Connects a bag gripper to a robot's tool face. Datum: the tool face, with z up into the robot.
- Tool face: 80 mm pilot bore, 8 deep; six M10 threads on a 125 circle, the first at 30°; 10 mm dowel on the same circle at 0°, standing out 15.
- Gripper deck: 15 mm plate, top at z -50, with a round seat of 200 mm milled 3 deep. Eight M10 screws come up through it on a 170 circle, the first at 22.5°. A second 10 mm dowel, on the 125 circle at 0°, locates it.
- Four M8 screw heads, 13 wide and 8 high, stand up from the seat's floor on a 28 x 64 rectangle about the axis.
- Carries 180 kg in all and 1,590 Nm of twist.
- Gripper and hub must come off for service.
- 200 a year.

Two round fits and two bolt circles about one axis make this a turned disc. Aluminium 6061 keeps it light, since its mass counts against the payload.

It is 200 mm wide and 53 mm high, so it stands 3 mm into the deck's seat. A pilot 6 mm high enters the tool face's 8 mm bore without touching bottom.

The six tool screws go up from below. Their heads sink 28 mm, which leaves 25 mm of metal under them and keeps them clear of the deck. The deck's screws get threads 30 mm deep, three diameters, because aluminium threads are weaker than the screws.

A recess of 96 mm, 12 mm deep, clears the four M8 heads. One 10 mm hole runs right through at 0° and locates both dowels, so tool face and deck share the same angle. A 40 mm bore runs through the centre.

CAD program (CadQuery, mm):

```python
"""Gripper hub."""

import math
import cadquery as cq

LEAD_IN = 1
SLIP = 0.05
DRILL_POINT = 140
METRIC = {3: (0.5, 2.5, 3.4, 5.5, 6.5), 4: (0.7, 3.3, 4.5, 7, 8), 5: (0.8, 4.2, 5.5, 8.5, 10), 6: (1, 5, 6.6, 10, 11),
          8: (1.25, 6.8, 9, 13, 15), 10: (1.5, 8.5, 11, 16, 18), 12: (1.75, 10.2, 13.5, 18, 20),
          16: (2, 14, 17.5, 24, 26), 20: (2.5, 17.5, 22, 30, 33)}
FLANGE_PILOT = (80, 8)
FLANGE_SCREWS = (6, 125, 10)
FLANGE_DOWEL = 10
HUB_D, HUB_H, HUB_SCREWS, HUB_BORE, HUB_RECESS = 200, 50, (8, 170, 10), 40, (96, 12)
HUB_PILOT = 3


def tapped(size, depth):
    """A tapped hole going down from z = 0; a blind one is drilled three pitches deeper."""
    pitch, drill = METRIC[size][:2]
    floor = depth + 3 * pitch
    tip = floor + drill / 2 / math.tan(math.radians(DRILL_POINT / 2))
    return (
        cq.Workplane("XZ")
        .polyline([(0, 2), (size / 2, 2), (size / 2, -depth), (drill / 2, -depth), (drill / 2, -floor), (0, -tip)])
        .close()
        .revolve(360, (0, 0, 0), (0, 1, 0))
    )


HUB_UNDER, HUB_SUNK, WASHER_BORE = -HUB_H - HUB_PILOT, 28, 21
HUB_TOP = FLANGE_PILOT[1] - 2
HUB_TAP = 30

hub_r = (HUB_D - SLIP) / 2
pilot_r = (FLANGE_PILOT[0] - SLIP) / 2
recess_r, recess_z = HUB_RECESS[0] / 2, HUB_UNDER + HUB_RECESS[1]
bore_r = HUB_BORE / 2

# The half section, with a chamfer on each edge that stands out
GRIPPER_HUB = [
    (hub_r - LEAD_IN, HUB_UNDER),
    (hub_r, HUB_UNDER + LEAD_IN),
    (hub_r, -LEAD_IN),
    (hub_r - LEAD_IN, 0),
    (pilot_r, 0),
    (pilot_r, HUB_TOP - LEAD_IN),
    (pilot_r - LEAD_IN, HUB_TOP),
    (bore_r + LEAD_IN, HUB_TOP),
    (bore_r, HUB_TOP - LEAD_IN),
    (bore_r, recess_z + LEAD_IN),
    (bore_r + LEAD_IN, recess_z),
    (recess_r, recess_z),
    (recess_r, HUB_UNDER + LEAD_IN),
    (recess_r + LEAD_IN, HUB_UNDER),
]

under = cq.Plane(origin=(0, 0, HUB_UNDER), xDir=(1, 0, 0), normal=(0, 0, -1))

part = cq.Workplane("XZ").polyline(GRIPPER_HUB).close().revolve(360, (0, 0, 0), (0, 1, 0))

part = (
    part.copyWorkplane(cq.Workplane(under))
    .polarArray(FLANGE_SCREWS[1] / 2, 30, 360, FLANGE_SCREWS[0])
    .cboreHole(METRIC[FLANGE_SCREWS[2]][2], WASHER_BORE, HUB_SUNK)
)

tap = tapped(HUB_SCREWS[2], HUB_TAP).val()
part = part.cut(
    cq.Workplane(under)
    .polarArray(HUB_SCREWS[1] / 2, 22.5, 360, HUB_SCREWS[0])
    .eachpoint(lambda loc: tap.moved(loc), useLocalCoordinates=True)
)

part = (
    part.copyWorkplane(cq.Workplane("XY"))
    .pushPoints([(FLANGE_SCREWS[1] / 2, 0)])
    .hole(FLANGE_DOWEL)
)

result = part
```
